- Needed: 8 a year, in the closed, turning drum of a rover's drive screw. The sleeve stands still, holds the gear motor, carries the outer bearing and leads heat away.
- Datum: z = 0 at the inner bearing's outboard face, which the sleeve clamps (30 mm bore).
- Axle: 30 mm journal to z = 12. Its end has four M4 threads and a 4 mm dowel, all on a 22 mm circle; the dowel reaches z = 18.
- Around the first 7 mm: circlip lugs, leaving 44 mm diameter free.
- Motor: 42 mm, with a 41.8 mm can; front face at z = 159, rear end at z = 28, then a cable outlet 6 mm long. The 7 mm cable leaves through a 12 mm hole in the axle's end.
- Motor's plate: 44 mm spigot, z = 159 to 168, with four radial M3 threads at z = 162.5.
- Outer bearing: 50 x 65 x 7, z = 142 to 149, free to slide.
- Drum: 70 mm bore, z = 9 to 140. Beyond the bearing, 54 mm is free.
- Loads: 390 N at the outer bearing, 8 N m, and 39 W from the motor.

Heat decides the shape. A plain tube round the motor would leave about 10 mm of still air to the drum. So I turn the sleeve from 6061 bar with 22 ribs, 68 mm across, which run 1 mm from the drum. The grooves between them go down to 49 mm and leave a 3.25 mm wall. Inside, the 42.5 mm bore leaves 0.35 mm round the can for heat paste. It is injected through one 3 mm hole until it shows in the opposite one.

The neck must pass the circlip, so it is 38 mm over the 30 mm socket. At its outer end the bearing load gives about 390 × 136 = 53 N m, or 16 MPa on 3,294 mm³. A 5.5 mm floor takes the screws and the dowel.

The outer bearing slides on a 49.98 mm journal, with 0.5 mm to the shoulder, so heat can lengthen the sleeve without loading the bearings. Beyond it the diameter drops to 49.6, which guides the bearing on without scraping.

The model, in CadQuery:

```python
"""Motor sleeve. z points outboard as in the brief, but the brief's z = 0 lies at z = 42 here."""

import cadquery as cq

CLEAR = {3: 3.4, 4: 4.5, 5: 5.5, 6: 6.6}  # clearance holes
SUNK_HEAD = {3: 6.72, 4: 8.96, 6: 13.44}  # ISO 10642 heads
SINK = 0.4  # a countersunk head lies so far below its face
PEG_HOLE = 4.02
EDGE = 0.5  # chamfer on turned ends
AXLE_END = 54
AXLE_END_PCD = 22
FIXED_D = 30
FIXED_W = 13
FIXED_Z = 29
FLOAT_D = 50
FLOAT_Z = 184
FLOAT_PLAY = 0.02
CLIP_Z = FIXED_Z + FIXED_W
DRUM_BORE = 70
SLEEVE_BORE, SLEEVE_NOSE, SLEEVE_SHOULDER, SLEEVE_FLOOR, SLEEVE_END, SLEEVE_HOLE = 42.5, 38, 51, 60, 210, 12
SLEEVE_COLLAR, JOURNAL_END, SLEEVE_GUIDE = 54, 193, 49.6  # beyond the journal the sleeve only guides the bearing
RIB_D, RIB_ROOT, RIB_T, RIB_PITCH, RIBS = 68, 49, 2, 6, 22  # they hand the motor's heat to the drum across 1 mm of air
PASTE_HOLE = 3
PASTE_GROOVE = 10
MOTOR_Z = 201
PLATE_D = 44
PLATE_WEB = 7
PLATE_SCREWS = 4
RIBS_END = SLEEVE_SHOULDER + (RIBS - 1) * RIB_PITCH + RIB_T
GROOVES_Z = [SLEEVE_SHOULDER + RIB_T + k * RIB_PITCH for k in range(RIBS - 1)]
PASTE_HOLE_Z = GROOVES_Z[PASTE_GROOVE] + (RIB_PITCH - RIB_T) / 2
SLEEVE_OUT = [(SLEEVE_NOSE - 2 * EDGE, CLIP_Z), (SLEEVE_NOSE, CLIP_Z + EDGE), (SLEEVE_NOSE, SLEEVE_SHOULDER), (RIB_D - 2 * EDGE, SLEEVE_SHOULDER),
              (RIB_D, SLEEVE_SHOULDER + EDGE), (RIB_D, RIBS_END - EDGE), (RIB_D - 2 * EDGE, RIBS_END), (SLEEVE_COLLAR, RIBS_END), (SLEEVE_COLLAR, FLOAT_Z - 1),
              (SLEEVE_COLLAR - 2 * EDGE, FLOAT_Z - EDGE), (FLOAT_D - FLOAT_PLAY, FLOAT_Z - EDGE), (FLOAT_D - FLOAT_PLAY, JOURNAL_END - 1), (SLEEVE_GUIDE, JOURNAL_END),
              (SLEEVE_GUIDE, SLEEVE_END - EDGE), (SLEEVE_GUIDE - 2 * EDGE, SLEEVE_END)]
SLEEVE_IN = [(FIXED_D + 2 * EDGE, CLIP_Z), (FIXED_D, CLIP_Z + EDGE), (FIXED_D, AXLE_END + EDGE), (SLEEVE_HOLE, AXLE_END + EDGE), (SLEEVE_HOLE, SLEEVE_FLOOR),
             (SLEEVE_BORE, SLEEVE_FLOOR), (SLEEVE_BORE, MOTOR_Z - 1), (PLATE_D, MOTOR_Z - 1), (PLATE_D, SLEEVE_END - EDGE), (PLATE_D + 2 * EDGE, SLEEVE_END)]
PLATE_SCREW_Z = MOTOR_Z + PLATE_WEB / 2


def turned(outside, inside):
    """The solid turned from the half section between an outside and an inside outline."""
    section = [(d / 2, z) for d, z in outside + inside[::-1]]
    return cq.Workplane("XZ").polyline(section).close().revolve(360, (0, 0, 0), (0, 1, 0))


def ring(bore, outside, z0, z1):
    return turned([(outside, z0), (outside, z1)], [(bore, z0), (bore, z1)])


def sunk_hole(size, depth):
    """A countersunk clearance hole that goes down from z = 0."""
    mouth = SUNK_HEAD[size] + 2 * SINK
    return turned([(CLEAR[size], -depth), (CLEAR[size], (CLEAR[size] - mouth) / 2), (mouth + 2 * EDGE, EDGE)], [(0, -depth), (0, EDGE)])


def led_in_hole(d, depth):
    """A hole that goes down from z = 0, with a chamfer at its mouth."""
    return turned([(d, -depth), (d, -EDGE), (d + 2 * EDGE, 0)], [(0, -depth), (0, 0)])


sleeve = turned(SLEEVE_OUT, SLEEVE_IN)
for z in GROOVES_Z:
    sleeve = sleeve.cut(ring(RIB_ROOT, DRUM_BORE, z, z + RIB_PITCH - RIB_T))

axle_screws = (
    cq.Workplane("XY", origin=(0, 0, AXLE_END))
    .polarArray(AXLE_END_PCD / 2, 45, 360, 4)
    .circle(CLEAR[4] / 2)
    .extrude(SLEEVE_FLOOR - AXLE_END)
)
axle_peg = (
    led_in_hole(PEG_HOLE, SLEEVE_FLOOR - AXLE_END - EDGE)
    .rotate((0, 0, 0), (1, 0, 0), 180)
    .translate((AXLE_END_PCD / 2, 0, AXLE_END + EDGE))
)
paste_holes = cq.Workplane("YZ", origin=(0, 0, PASTE_HOLE_Z)).circle(PASTE_HOLE / 2).extrude(RIB_D / 2, both=True)
sleeve = sleeve.cut(axle_screws).cut(axle_peg).cut(paste_holes)

plate_screw = sunk_hole(3, 4).rotate((0, 0, 0), (0, 1, 0), 90).translate((SLEEVE_GUIDE / 2, 0, PLATE_SCREW_Z))
for k in range(PLATE_SCREWS):
    sleeve = sleeve.cut(plate_screw.rotate((0, 0, 0), (0, 0, 1), 360 * k / PLATE_SCREWS))

result = sleeve
```
